- What it does: keeps the outer ring of a hip bearing in its housing on a walking frame.
- Bearing: outer ring 66 mm in diameter. Its end face is z = 0 and stands 0.2 mm above the housing's face.
- Housing: 86 mm across, with twelve clearance holes for M3 on a 78 mm circle. The screws pass on into a threaded plate.
- A rotor flange, 60 mm in diameter, turns through the middle.
- Leg parts sweep past at z = 10; the heads of the screws must also clear them.
- The bearing is tilted by up to 88 N m, either way.
- Outdoor use. Ten a year, without dedicated tooling.

Nothing here needs a bored fit, because the housing locates the bearing. A flat ring cut by laser from 6061-T6 sheet will do, and it needs no tool of its own.

The bore is 62 mm. It covers the bearing's outer ring by 2 mm all round and leaves 1 mm to the turning flange. The outside is 86 mm, flush with the housing.

Twelve 3.4 mm holes on the 78 mm circle put a screw every 20 mm, so the clamping stays even when the bearing is tilted. As the bearing stands 0.2 mm proud, the 2.5 mm ring bears on it first. About 50 N a screw then dishes the ring until its rim lands on the housing. From there the bearing gets only about 40% of the pull, as the screws stand 6 mm outside its edge and 4 mm inside the rim. Drawn up to 1.5 kN each (about 0.9 N m), the twelve screws press on it with some 7 kN; to stay seated under 88 N m it needs 2 x 88 000 / 32 = 5.5 kN. Ring and 3 mm cap heads together reach z = 5.5, well under the parts that sweep past at 10.

CAD program (CadQuery, mm):

```python
"""Hip ring."""

import cadquery as cq

CLEAR = {3: 3.4, 4: 4.5, 5: 5.5, 6: 6.6}
HIP = dict(d=86, bore=50, race=66, wide=8, spigot=5, circle=78, screws=12)  # crossed-roller bearing 50 x 66 x 8, 7.2 kN static: 2200 N on an overhang of 40 counts as 5.3 kN
RING_T = 2.5

disc = HIP

result = (
    cq.Workplane("XY")
    .circle(disc["d"] / 2)
    .circle((disc["race"] - 4) / 2)
    .extrude(RING_T)
    .faces(">Z")
    .workplane(origin=(0, 0, RING_T))
    .polarArray(disc["circle"] / 2, 0, 360, disc["screws"])
    .hole(CLEAR[3])
)
```
